One stand has to carry three kinds of robot arm. Design the removable plate between stand and arm, 400 a year. All patterns share one centre.
- Stand: a ring, 372 mm outside, 240 mm inside and 19 mm thick, with six M12 threads on a 330 mm circle, the first at 30°.
- Main arm: a flat foot 256 mm across; six M10 bolts on a 220 mm circle, the first at 0°, reaching 17 mm below the foot. Two 8 mm dowels, 16 mm long, stand half in each part on a 224 mm circle at 30° and 210°.
- Other arms: six M12 on 262 mm and six M16 on 314 mm, the first at 0°. Their feet may cover the whole plate.
- Overturning moment: 1,070 N m.
- Water under the foot must drain into the stand.

Three bolt patterns and two dowels need a plain, thick, threaded disc. I choose S235, cut from 19.05 mm plate to 372 mm across, then drilled, tapped and milled.

The thickness gives the M10 bolts their full 17 mm of thread. The most loaded one pulls about 2 × 1,070 / (6 × 0.11) = 3.2 kN. The spare M12 and M16 holes are tapped right through as well, but they end on the stand's ring. Bolts there may reach at most 18 mm below the foot; one that reaches deeper than the plate is thick would press on the ring and leave the foot loose.

The wider feet would sit on the heads of the screws that hold the plate down. These heads therefore lie in counterbores 22 mm wide and 12.5 mm deep, half a millimetre below the surface, with 6.5 mm of steel under them.

The dowel holes are blind, 8 mm deep, so each pin stands out by half its length; both are pulled out before another arm goes on. A 60 mm centre hole drains the space under the foot. The top rim has a 2 mm chamfer, and the mouths of the tapped holes and counterbores are broken. The plate is powder coated, with its threads and dowel holes plugged to keep the powder out.

The part in OpenSCAD (millimetres):

```openscad
// Adapter plate.

$fn = 96;

CLEAR = 13.5;  // M12
HEAD = 18;  // M12, ISO 4762
EDGE = 0.5;
BASE_BOLT = 10;
BASE_BOLTS = 6;
BASE_CIRCLE = 110;
BASE_DOWEL = 8;
BASE_DOWEL_L = 16;
BASE_DOWEL_CIRCLE = 112;
BASE_DOWEL_AT = [30, 210];
TOP_R = 186;
TOP_T = 19.05;
TOP_CHAMFER = 2;
DRAIN_D = 60;
TOP_SCREW = 12;
TOP_SCREWS = 6;
TOP_CIRCLE = 165;
SPARE_HOLES = [[131, 12], [157, 16]];
TOP_COUNTERBORE = [HEAD + 4, TOP_SCREW + 0.5];
eps = 0.01;

module circle_of(r, count, start = 0) {
    for (k = [0 : count - 1])
        rotate([0, 0, start + 360 * k / count])
            translate([r, 0, 0])
                children();
}

// Cutters go down from z = 0.
module drill(d, depth) {
    translate([0, 0, -depth])
        cylinder(h = depth + eps, d = d);
}

module break_mouth(d) {
    translate([0, 0, -2 * EDGE])
        cylinder(h = 2 * EDGE + eps, r1 = d / 2 - EDGE, r2 = d / 2 + EDGE + eps);
}

module blank() {
    rotate_extrude($fn = 360)
        polygon([
            [DRAIN_D / 2 + EDGE, 0],
            [TOP_R - EDGE, 0],
            [TOP_R, EDGE],
            [TOP_R, TOP_T - TOP_CHAMFER],
            [TOP_R - TOP_CHAMFER, TOP_T],
            [DRAIN_D / 2 + EDGE, TOP_T],
            [DRAIN_D / 2, TOP_T - EDGE],
            [DRAIN_D / 2, EDGE]
        ]);
}

module adapter_plate() {
    difference() {
        blank();
        translate([0, 0, TOP_T]) {
            circle_of(TOP_CIRCLE, TOP_SCREWS, 30) {
                drill(CLEAR, TOP_T + eps);
                drill(TOP_COUNTERBORE[0], TOP_COUNTERBORE[1]);
                break_mouth(TOP_COUNTERBORE[0]);
            }
            for (hole = concat([[BASE_CIRCLE, BASE_BOLT]], SPARE_HOLES))
                circle_of(hole[0], BASE_BOLTS) {
                    drill(hole[1], TOP_T + eps);
                    break_mouth(hole[1]);
                }
            for (a = BASE_DOWEL_AT)
                rotate([0, 0, a])
                    translate([BASE_DOWEL_CIRCLE, 0, 0])
                        drill(BASE_DOWEL, BASE_DOWEL_L / 2);
        }
    }
}

adapter_plate();
```
